A welding gun's cooling water arrives by one supply and one return, 14 l/min in all, and splits into three circuits: 6 l/min for the transformer and 4 for each electrode. Design the block that does this.

It sits on the front of the gun's side plate, which has two holes for M6 screws, 30 mm apart, entered from behind. Zero is midway between them on the plate. The gun's actuator stands 32 mm to the left. Main fittings are M16×1.5 with 21 mm hexagons and, above these, round bodies 29 mm wide; they enter from above. Branch fittings are M14×1.5 with 17 mm hexagons; one pair should leave forward, one downward and one upward, clear of the main pair. Fittings screw in 7 mm. Pressure is 4 bar. 1,500 a year.

Two drilled galleries in one block replace a cluster of tees. I use C360 brass, which stands the water and cuts cleanly for ten threaded holes. It is sawn from drawn bar, 60 × 30 mm, and its front end is milled to leave it 96 long, because two fittings seal on that face under their hexagons. Everything else is drilled and tapped in a jig.

The galleries lie 30 mm apart, in line with the mounting screws, and this spacing also lets the main fittings' 29 mm bodies turn side by side, with 1 mm between them. Each is 11 mm wide, so 14 l/min flows at about 2.5 m/s. They are drilled from the front, and the branch threads there close them, so no plugs are needed.

The main ports enter from above 27 mm from the plate, with a branch below them. The upper branch is 72 mm out, clear of the main hoses. The galleries stop almost 6 mm short of the M6 holes behind, so the screws stay dry. Half the width is 30 mm, which leaves 2 to the actuator.

The part in build123d (millimetres):

```python
"""Manifold, drawn in its place on the gun: the brief's zero is at (74, -130, 170), forward is -Y and up is +Z."""

from dataclasses import dataclass
from math import ceil, radians, tan
from build123d import *

X, Y, Z = Vector(1, 0, 0), Vector(0, 1, 0), Vector(0, 0, 1)
ORIGIN = Vector(0, 0, 0)
CUT = Mode.SUBTRACT


@dataclass(eq=False)
class Holes:
    """Like holes: their mouths, the way out of the metal, and their size."""
    mouths: list
    out: Vector
    d: float
    depth: float
    kind: str = "drill"  # drill, ream or tap
    through: bool = False
    spot: tuple = None  # diameter and height of a spot face or counterbore above the mouth
    fine: float = None  # pitch of a fine thread

    @property
    def pitch(self):
        return self.fine or PITCH[self.d]

    @property
    def point(self):
        return 140 if self.through or self.kind == "tap" else 118

    @property
    def pilot(self):
        """Diameter and full depth of the drilled hole."""
        if self.kind == "tap":
            return round(self.d - self.pitch + 0.01, 1), self.depth + (0 if self.through else 2 * self.pitch)
        if self.kind == "ream":
            return round(ceil(2 * self.d - 1) / 2 if self.d > 13 else self.d - 0.2, 1), self.depth + (0 if self.through else 1)
        return self.d, self.depth


@dataclass(eq=False)
class Seat:
    """A round machined face or bore: the middle of its floor, and how high above this all metal goes."""
    floor: tuple
    out: Vector
    d: float
    height: float
    lead: float = 0  # height of the mouth, if a part is fitted into it
    island: float = 0  # diameter left standing in the middle


@dataclass(eq=False)
class Flat:
    """An oblong machined face."""
    floor: tuple
    out: Vector
    length: float
    width: float
    height: float


@dataclass(eq=False)
class Taper:
    """A self-holding 1:10 electrode taper, ISO 1089: the socket's mouth, the way out of it, its gauge diameter and length."""
    mouth: tuple
    out: Vector
    d: float
    length: float

    @property
    def small(self):
        return self.d - self.length / 10

    @property
    def drilled(self):
        return Holes([self.mouth], self.out, round(self.small, 1), self.length + 6)


@dataclass(frozen=True)
class Hose:
    """A water hose, with the thread, hexagon and length of its push-in fittings."""
    d: float
    bore: float
    thread: int
    flats: float
    length: float


def facing(origin, along):
    side = Y if abs(along.X) > 0.5 else X
    return Plane(origin, x_dir=side - along * side.dot(along), z_dir=along)


def at(origin, along=Z, spin=0):
    return Location(facing(origin, along)) * Rot(0, 0, spin)


PITCH = {3: 0.5, 4: 0.7, 5: 0.8, 6: 1, 8: 1.25, 10: 1.5, 12: 1.75, 16: 2, 20: 2.5}
LEAD = 0.8  # lead-in chamfer
MAIN_HOSE, BRANCH_HOSE = Hose(12, 9, 16, 21, 36), Hose(10, 7.5, 14, 17, 22)
CUTTER_R = 10  # corners of milled flats
REAR_PLATE_Y = (-130, -115)
MANIFOLD_AT, MANIFOLD, GALLERIES = Vector(74, REAR_PLATE_Y[0], 170), (60, 96, 30), (-15, 15)  # supply on the left, return on the right


def ports(mouths, out, hose=BRANCH_HOSE, depth=9, spot=None):
    """Fine threads for push-in fittings."""
    return Holes(mouths, out, hose.thread, depth, "tap", spot=spot, fine=1.5)


def across(axis, level):
    """The plane square to an axis, whose sketch coordinates are the other two in their order."""
    return {"x": Plane.YZ.offset(level), "y": Plane.XZ.offset(-level), "z": Plane.XY.offset(level)}[axis]


def outline(points):
    """A sketch through corners (u, v) or (u, v, radius)."""
    with BuildSketch() as sketch:
        with BuildLine():
            FilletPolyline([p[:2] for p in points], radius=[p[2] if len(p) > 2 else 0 for p in points], close=True)
        make_face()
    return sketch.sketch


def oblong(u, v, radius=0):
    return outline([(u[0], v[0], radius), (u[1], v[0], radius), (u[1], v[1], radius), (u[0], v[1], radius)])


def slab(sketch, axis, start, end, mode=Mode.ADD, taper=0):
    way = {"x": X, "y": Y, "z": Z}[axis] * (1 if end > start else -1)
    face = (across(axis, start) * sketch).face()
    return extrude(face if face.normal_at().dot(way) > 0 else -face, abs(end - start), taper=taper, mode=mode)


def turn(profile, origin=ORIGIN, along=Z, mode=Mode.ADD, arc=(0, 360)):
    """Revolves corners (radius, height) or (radius, height, rounding)."""
    return revolve((at(origin, along, arc[0]) * (Plane.XZ * outline(profile))).face(), Axis(origin, along), arc[1] - arc[0], mode=mode)


def hole_profile(holes):
    d, depth = holes.pilot
    r, over = holes.d / 2, 0.5 if holes.through else 0
    mouth = [(r + 0.5, 0), (r, -0.5)] if holes.kind == "ream" else [(r, 0)]
    top = [(0, holes.spot[1]), (holes.spot[0] / 2, holes.spot[1]), (holes.spot[0] / 2, 0)] if holes.spot else [(0, 0)]
    pilot = [(d / 2, -holes.depth), (d / 2, -depth)] if depth > holes.depth else []
    return top + mouth + [(r, -holes.depth - over)] + pilot + [(0, -depth - (over or d / 2 / tan(radians(holes.point / 2))))]


def seat_profile(seat):
    r, island = seat.d / 2, seat.island / 2
    wall = [(r, seat.lead - LEAD), (r + LEAD, seat.lead), (r + LEAD, seat.height)] if seat.lead else [(r, seat.height)]
    return [(island, 0), (r, 0), *wall, (island, seat.height)]


def machine(*cuts):
    """Cuts flats, seats and holes in the piece that is being built."""
    for cut in cuts:
        if isinstance(cut, Flat):
            sketch = oblong((-cut.length / 2, cut.length / 2), (-cut.width / 2, cut.width / 2), CUTTER_R)
            extrude(facing(cut.floor, cut.out) * sketch, cut.height, dir=cut.out, mode=CUT)
        elif isinstance(cut, Seat):
            turn(seat_profile(cut), cut.floor, cut.out, CUT)
        elif isinstance(cut, Taper):
            machine(cut.drilled)
            turn([(0, 0), (cut.d / 2, 0), (cut.small / 2, -cut.length), (0, -cut.length)], cut.mouth, cut.out, CUT)
        else:
            hole = turned(hole_profile(cut))
            add([at(mouth, cut.out) * hole for mouth in cut.mouths], mode=CUT)


def turned(profile, *cuts):
    with BuildPart() as piece:
        turn(profile)
        machine(*cuts)
    return piece.part


def plate(sketch, axis, start, end, *cuts):
    with BuildPart() as piece:
        slab(sketch, axis, start, end)
        machine(*cuts)
    return piece.part


MANIFOLD_PORTS = [ports([MANIFOLD_AT + (x, -27, MANIFOLD[2] / 2) for x in GALLERIES], Z, MAIN_HOSE), ports([MANIFOLD_AT + (x, -MANIFOLD[1], 0) for x in GALLERIES], -Y),
                  *(ports([MANIFOLD_AT + (x, -y, out.Z * MANIFOLD[2] / 2) for x in GALLERIES], out) for y, out in ((27, -Z), (72, Z)))]
MANIFOLD_HOLES = [Holes(MANIFOLD_PORTS[1].mouths, -Y, 11, MANIFOLD[1] - 24), *MANIFOLD_PORTS, Holes([MANIFOLD_AT + X * x for x in GALLERIES], Y, 6, 12, "tap")]

x, y, z = MANIFOLD_AT

result = plate(oblong((x - MANIFOLD[0] / 2, x + MANIFOLD[0] / 2), (y - MANIFOLD[1], y)), "z", z - MANIFOLD[2] / 2, z + MANIFOLD[2] / 2, *MANIFOLD_HOLES)
```
